This part carries two folding propeller blades on a drone's motor. Datum: the motor's top face, on its axis.

- Motor: top face 30 mm across, 5 mm above the rest of the bell; 10 mm spigot, four M3 threads on a 20 mm circle, at 45 degrees to the line through the blade pivots.
- Blades: root ends of 10 mm radius with straight necks 20 mm wide, 5.7 mm thick, each turning on a 6 mm shoulder screw 24 mm from the axis. The screw's head, 4.5 mm high, lies under the flange, and its nut clamps the plate.
- Each root lies between two plastic thrust washers, 20 mm across and 1.5 mm thick.
- A separate 4 mm plate closes the stack from above; long M3 screws pass through it into the motor.

At 3,700 rpm each blade pulls outward with about 1.25 kN, and its lift bends the root with 10 N m. The motor gives up to 2.8 N m. Blades must fold about 100 degrees each way and stop there. Salt air. 400 a year.

The washers' faces must carry the lift moment, so the gap between this part and the plate decides the design. Root and two washers make 8.70 mm. A central post, 27 mm across, stands 8.66 mm above the flange, so the plate nips the stack by 0.04 mm and leaves no rattle.

I mill it from 6061-T6, since the post's height and the 10 mm bore need close limits; then it is anodised. The flange is 5 mm thick, with ends of 10 mm radius that back the washers fully. At a pivot hole 13.9 x 5 mm of metal remains, and half the blade's pull gives 625 / 69.5 = 9 MPa. The washers' faces pass the lift moment on as bending. Flange and plate share it as the cubes of their thickness, 125 to 64, so the flange takes 6.6 N m. Beside the post it is 24 mm wide: 6,600 / (24 x 5² / 6) = 66 MPa, or 71 MPa with the pull, about a quarter of the alloy's 275 MPa at yield.

The post clears the round root by 0.5 mm, and the straight side of the blade's neck meets it at about 102 degrees, so it is also the folding stop. Pivot holes are 6.1 mm and screw holes 3.4 mm. The spigot bore has a 0.5 mm lead-in below.

The model, in FreeCAD:

```python
"""Hub."""

import math
import FreeCAD as App
import Part
from FreeCAD import Vector

PROP_PCD = 20
PROP_SPIGOT = 10
BLADE_PIVOT = 24
BLADE_ROOT_T = 5.7
THRUST_T = 1.5
HUB_NIP = 0.04
HUB_T = 5
HUB_POST_R = 13.5
HUB_END_R = 10
HUB_GAP = BLADE_ROOT_T + 2 * THRUST_T - HUB_NIP
PIVOT_HOLE = 6.1
LEAD_IN = 0.5  # chamfer of the spigot bore
CLEAR = {3: 3.4, 4: 4.5, 5: 5.5}  # clearance holes


def polar(radius, angle):
    return radius * math.cos(math.radians(angle)), radius * math.sin(math.radians(angle))


def circle_of(diameter, count, start=0):
    return [polar(diameter / 2, start + k * 360 / count) for k in range(count)]


def both_sides(x, ys):
    return [(side * x, y) for y in ys for side in (-1, 1)]


def bore(diameter, depth, x=0, y=0):
    """A hole down from the top of the hub."""
    return Part.makeCylinder(diameter / 2, depth, Vector(x, y, HUB_T + HUB_GAP), Vector(0, 0, -1))


def lead_in(diameter):
    """The chamfer of a bore's mouth."""
    return Part.makeCone(diameter / 2 + LEAD_IN, diameter / 2, LEAD_IN)


HUB_SCREWS = circle_of(PROP_PCD, 4, 45)
BLADE_PIVOTS = both_sides(BLADE_PIVOT, [0])


def hub_outline():
    flank = math.degrees(math.acos((HUB_POST_R + 1 - HUB_END_R) / BLADE_PIVOT))
    (a, b), (c, d) = polar(HUB_POST_R + 1, flank), polar(HUB_END_R, flank)
    c += BLADE_PIVOT
    end, side = BLADE_PIVOT + HUB_END_R, HUB_POST_R + 1
    edges = [
        Part.Arc(Vector(c, -d, 0), Vector(end, 0, 0), Vector(c, d, 0)),
        Part.LineSegment(Vector(c, d, 0), Vector(a, b, 0)),
        Part.Arc(Vector(a, b, 0), Vector(0, side, 0), Vector(-a, b, 0)),
        Part.LineSegment(Vector(-a, b, 0), Vector(-c, d, 0)),
        Part.Arc(Vector(-c, d, 0), Vector(-end, 0, 0), Vector(-c, -d, 0)),
        Part.LineSegment(Vector(-c, -d, 0), Vector(-a, -b, 0)),
        Part.Arc(Vector(-a, -b, 0), Vector(0, -side, 0), Vector(a, -b, 0)),
        Part.LineSegment(Vector(a, -b, 0), Vector(c, -d, 0)),
    ]
    return Part.Face(Part.Wire([edge.toShape() for edge in edges]))


hub = hub_outline().extrude(Vector(0, 0, HUB_T))
hub = hub.fuse(Part.makeCylinder(HUB_POST_R, HUB_T + HUB_GAP)).removeSplitter()

holes = [bore(PROP_SPIGOT, HUB_T + HUB_GAP)]
holes += [bore(CLEAR[3], HUB_T + HUB_GAP, x, y) for x, y in HUB_SCREWS]
holes += [bore(PIVOT_HOLE, HUB_T + HUB_GAP, x, y) for x, y in BLADE_PIVOTS]
for hole in holes:
    hub = hub.cut(hole)
hub = hub.cut(lead_in(PROP_SPIGOT))

result = hub
Part.show(result)
```
